Behind the hood of a robotic mower, the black skirt slopes down to the tail, and this visible panel fills a recess there that each label can treat as its own. Coordinates start on the ground under the rear axle, with y back and z up. The recess is about 200 mm wide and 1.6 mm deep, and its middle falls from y 127, z 177 to y 147, z 152; its edges all lean away from a point at y 135, z 60. At x ±58, y 133 the skirt has cups, 8.4 mm wide at their floor at z 157, each with a 4 mm hole through a 2.4 mm floor for a 3.5 × 9.5 mm screw from below. It must lie almost flush, show no screws and withstand sun, rain and hands. Plan for 30,000 a year.

The panel is seen and never loaded hard, so it is a thin ASA moulding that keeps its colour in the sun and can change colour with the label.

It follows the skirt's own slope, 1.95 mm thick. It stands 0.6 mm proud, which hides small differences in level, and leaves 0.25 mm beneath it, so it rests on its bosses and not on a high spot of the recess.

Its edge is the recess's cone raised by 0.8 mm. That alone leaves a seam of about 0.6 mm at the sides but only about 0.06 mm along the upper edge and 0.1 mm along much of the lower one. Two mouldings vary by more than that, and the panel could jam before its bosses seat, so both long edges are set back by another 0.3 mm. Their seams are then about 0.35 mm and 0.4 mm wide, and the fit is to be tested there. Since the edge leans outward, the mould can part on it without slides.

Two bosses, 7.6 mm across at the foot, stand on the floors of the cups. The screws reach 7.1 mm into their 2.8 mm holes, which end 1.1 mm under the visible face, so no screw shows outside. But the bosses' walls are 2.4 mm thick, more than the panel's 1.95 mm, and can leave sink marks on that face. So a groove in the underside, 0.6 mm deep and just under 2 mm wide, thins the panel to 1.35 mm round each boss, and the first mouldings are to be checked for sinks. At the tail the edge is cut to a small flat at y 146.1, which takes the gate. Uncut, the set-back edge reaches only about y 146.4 there, so a cut at y 146.4 would leave no flat.

The part in CadQuery (millimetres):

```python
"""Tail panel."""

import math
import cadquery as cq

HEM_Z = 51
HEM = [(0, -378), (37, -376), (73, -368), (108, -350), (139, -323), (163, -288), (176, -250), (180, -212), (180, -178), (180, -150), (180, -128),
       (179, -100), (177, -62), (174, -12), (168, 40), (160, 80), (151, 113), (139, 141), (98, 152), (52, 154), (0, 155)]
BELT = [(0, -377, 67), (37, -375, 67), (73, -367, 68), (107, -349, 68), (138, -322, 69), (162, -287, 70), (175, -250, 71), (179, -212, 71), (179, -176, 71),
        (179, -148, 84), (174, -131, 125), (166, -107, 171), (160, -66, 202), (157, -12, 211), (154, 40, 200), (150, 78, 173), (144, 111, 158),
        (134, 137, 168), (96, 148, 150), (50, 151, 146), (0, 151, 146)]
WAIST = [(0, -372, 79), (36, -370, 79), (71, -362, 80), (104, -344, 81), (134, -318, 82), (157, -284, 83), (170, -248, 84), (174, -211, 85), (174, -177, 85),
         (171, -152, 98), (161, -135, 131), (146, -113, 172), (132, -68, 201), (123, -12, 209), (117, 40, 207), (110, 76, 199), (103, 103, 187),
         (87, 116, 184), (60, 122, 182), (30, 123, 182), (0, 123, 182)]
KNEE = [(0, -364, 142), (34, -362, 142), (67, -354, 141), (97, -337, 142), (125, -312, 143), (146, -280, 145), (159, -245, 148), (162, -210, 150), (161, -180, 153),
        (156, -157, 160), (146, -137, 171), (132, -110, 189), (118, -66, 205), (108, -12, 211), (102, 34, 210), (96, 64, 209), (88, 86, 204),
        (72, 96, 203), (50, 99, 203), (25, 100, 203), (0, 100, 203)]
RIDGE = 2  # the station at which the bonnet's scoop ends in a ridge
SCOOP_SIDE = 0.16  # stations that the scoop's flank takes
SCOOP = [(0, -280, 178.5), (76, -272, 177.5)]  # its middle and its corner at the sill
SILL = [(88, -254, 188), (91, -243, 190), (93, -230, 192), (94, -215, 193), (95, -198, 194), (95, -180, 196), (95, -163, 197), (92, -146, 199), (82, -126, 201),
        (70, -100, 204), (68, -60, 207), (66, -16, 210), (63, 8, 212), (58, 21, 212), (50, 27, 212), (40, 30, 212), (28, 31, 212), (14, 31, 212), (0, 31, 212)]
SHOULDER, CROWN = 16, 0.05  # reach of the shoulder's round; bulge of the roof over its width
HOOD_WALL = 2.8
HOOD_PROUD = 1.45
TAIL_APEX = (0, 135, 60)
SEAM_GAP = 0.8
EDGE_BACK = 0.3  # sets back the long edges, where the raised cone alone leaves hardly any seam
TAIL_PANEL = [(0, 127, 177), (40, 126, 177), (62, 125, 177), (69, 124, 177), (78, 127, 173), (96, 135, 164), (102, 141, 158), (94, 143, 154), (50, 146, 152), (0, 147, 152)]
TAIL_PROUD = 0.6
TAIL_END = 146.1  # the edge ends in a small flat that takes the gate
TOP_Z = 211.5
TAIL_SCREWS = [(58, 133, 157)]
PILOT = 2.8
BOSS = 7.6
SINK_GROOVE = (2, 0.6)  # width and depth of the groove round each boss, against sink marks


def both(half):
    """The left half's points and their mirror images, once round."""
    return [*half, *((-p[0], *p[1:]) for p in reversed(half) if p[0])]


def pegs(points, d, height, draft=0.5):
    """Round bosses or holes, d across at these points, that narrow toward the top."""
    top = d / 2 - height * math.tan(math.radians(draft))
    return [cq.Solid.makeCone(d / 2, top, height, cq.Vector(p)) for p in points]


def blend(four, t):
    """A point of the cubic B-spline span that four control points give."""
    weights = ((1 - t) ** 3, 3 * t ** 3 - 6 * t * t + 4, -3 * t ** 3 + 3 * t * t + 3 * t + 1, t ** 3)
    return sum((cq.Vector(p) * (w / 6) for p, w in zip(four, weights)), cq.Vector())


def station(half, u):
    """The point at station u of the closed, symmetric line with these control points."""
    ring, k = both(half), math.floor(u)
    return blend([ring[(k + i) % len(ring)] for i in (-1, 0, 1, 2)], u - k)


def loop(corners):
    """The edges of the closed fair curve with these control points."""
    spans = []
    for k in range(len(corners)):
        a, b, c, d = (corners[(k + i) % len(corners)] for i in (-1, 0, 1, 2))
        spans.append(cq.Edge.makeBezier([(a + b * 4 + c) / 6, (b * 2 + c) / 3, (b + c * 2) / 3, (b + c * 4 + d) / 6]))
    return spans


def sill(u):
    """The skin's upper edge, round the opening in the roof: across the scoop, up its flank, and along the side."""
    valley = RIDGE - SCOOP_SIDE
    middle, corner = (cq.Vector(p) for p in SCOOP)
    if u <= valley:
        t = u / valley
        return middle + (corner - middle) * (t * t) + cq.Vector(corner.x * (t - t * t), 0, 0)
    if u <= RIDGE:
        return corner + (cq.Vector(SILL[0]) - corner) * ((u - valley) / SCOOP_SIDE)
    line = [cq.Vector(SILL[0]) * 2 - cq.Vector(SILL[1]), *SILL, *both(SILL)[len(SILL):len(SILL) + 2]]
    k = math.floor(u - RIDGE)
    return blend(line[k:k + 4], u - RIDGE - k)


def soft(run):
    return run * (SHOULDER / math.hypot(run.Length, 2.2 * SHOULDER))


def rib(u):
    """The skin's points at station u, from the hem over belt, waist and shoulder to the sill."""
    hem, waist, knee, top = station(HEM, u) + cq.Vector(0, 0, HEM_Z), station(WAIST, u), station(KNEE, u), sill(u)
    down, roof = waist - knee, top - knee
    bulge = cq.Vector(0, 0, CROWN * roof.Length * min(roof.z / 30, 1))
    net = [waist, knee + (down + soft(down)) / 2, knee + soft(down), knee, knee + soft(roof + bulge * 2.5), knee + roof * 0.62 + bulge, top]
    net = [net[0] * 2 - net[1], *net, net[-1] * 2 - net[-2]]
    return [hem, station(BELT, u), *(blend(net[k:k + 4], t) for k in range(6) for t in (0, 0.5)), top]


def ribs():
    """Stations round the left half, each with its points and the way into the wall at each."""
    valley, out = RIDGE - SCOOP_SIDE, []
    for u in [valley * k / 4 for k in range(4)] + [valley, RIDGE - SCOOP_SIDE / 2] + [k / 2 for k in range(2 * RIDGE, 2 * len(HEM) - 1)]:
        points, ways = rib(u), []
        before, after = rib(max(u - 0.02, 0)), rib(min(u + 0.02, len(HEM) - 1))
        for k in range(len(points)):
            along = (after[k] - before[k]).normalized() if 0 < u < len(HEM) - 1 else cq.Vector(1 if u == 0 else -1, 0, 0)
            normals = [(b - a).cross(along).normalized() for a, b in zip(points[max(k - 1, 0):k + 1], points[max(k - 1, 0) + 1:k + 2])]
            way = (normals[0] + normals[-1]) / (1 + normals[0].dot(normals[-1]))
            ways.append(cq.Vector(way.x, way.y, 0).normalized() if k == 0 else way)
        out.append((points, ways))
    return out


RIBS = ribs()


def spline(points, ends=None):
    return cq.Edge.makeSpline(points, tangents=ends, parameters=list(range(len(points))), scale=False)


def ring(k, depth):
    """Line k of the skin, all round, at this depth in the wall: the scoop, its flanks, and an edge for each two stations."""
    left = [points[k] + ways[k] * depth for points, ways in RIBS]
    right = [cq.Vector(-p.x, p.y, p.z) for p in left]
    side = left[6:] + right[-2:5:-1]
    slopes = [(side[1] * 4 - side[0] * 3 - side[2]) / 2, *((b - a) / 2 for a, b in zip(side, side[2:])), (side[-1] * 3 - side[-2] * 4 + side[-3]) / 2]
    return [spline(right[4:0:-1] + left[:5]), spline(left[4:7]), *(spline(side[i:i + 5], slopes[i:i + 5:4]) for i in range(0, len(side) - 1, 4)), spline(right[6:3:-1])]


def strip(one, other):
    return [cq.Face.makeRuledSurface(a, b) for a, b in zip(one, other)]


def flat(edges):
    return cq.Face.makeFromWires(cq.Wire.assembleEdges(edges))


def sewn(faces):
    return cq.Solid.makeSolid(cq.Shell.makeShell(faces)).fix()


def skin(depth):
    """Hem, faces and sill of the shell at this depth: band, chamfer and fenders are ruled, the dome is lofted."""
    rings = [ring(k, depth) for k in range(len(RIBS[0][0]))]
    # the dome's ends are not flat, so the loft leaves them open
    dome = cq.Solid.makeLoft([cq.Wire.assembleEdges(r) for r in rings[2:]]).Faces()
    return rings[0], [*strip(*rings[0:2]), *strip(*rings[1:3]), *dome], rings[-1]


def layer(outer, inner):
    """The shell's wall between two depths."""
    (hem_a, faces_a, sill_a), (hem_b, faces_b, sill_b) = skin(outer), skin(inner)
    return sewn([*faces_a, *faces_b, *strip(hem_a, hem_b), *strip(sill_a, sill_b)])


def shell_body(depth):
    """All that lies under the skin at this depth, closed over the sill by a hip roof."""
    hem, faces, top = skin(depth)
    to_hip = cq.Matrix([[0.5, 0, 0, 0], [0, 0.8, 0, -25], [0, 0, 0, TOP_Z + 15]])
    hip = [e.transformGeometry(to_hip) for e in top]
    return sewn([*faces, flat(hem), *strip(top, hip), flat(hip)])


def panel_zone(seam, apex, lift=0.0):
    """The cone from the apex through a panel's seam, which trims the panel and its recess."""
    apex = cq.Vector(apex)
    rays = [station(seam, k / 2) - apex for k in range(2 * len(both(seam)))]
    rays = [(b * 8 - a - c) / 6 for a, b, c in zip([rays[-1], *rays], rays, [*rays[1:], rays[0]])]
    low, high = (loop([apex + p * (height / p.z) + cq.Vector(0, 0, lift) for p in rays]) for height in (40, TOP_Z + 15 - apex.z))
    return sewn([*strip(low, high), flat(low), flat(high)])


# both long edges move inward, and the tips at the sides stay
tip_z = max(TAIL_PANEL)[2]
seam = [(x, y + EDGE_BACK * ((z > tip_z) - (z < tip_z)), z) for x, y, z in TAIL_PANEL]
beyond_end = cq.Workplane("XZ", origin=(0, TAIL_END, 0)).rect(400, 600).extrude(-50)
panel = (
    cq.Workplane(obj=layer(-TAIL_PROUD, HOOD_WALL - HOOD_PROUD))
    .intersect(panel_zone(seam, TAIL_APEX, SEAM_GAP))
    .cut(beyond_end)
)

# thin the underside round the bosses, which then fill the middle of each hollow
width, depth = SINK_GROOVE
screws = both(TAIL_SCREWS)
hollows = shell_body(HOOD_WALL - HOOD_PROUD - depth).intersect(*pegs(screws, BOSS + 2 * width, 28))

# the screw bosses, and their holes, which are cored a little way into the wall
bosses = shell_body(0).intersect(*pegs(screws, BOSS, 28, -0.6))
holes = shell_body(0.5).intersect(*pegs(screws, PILOT, 28, 0.6))

result = panel.cut(hollows).union(bosses).cut(holes)
```
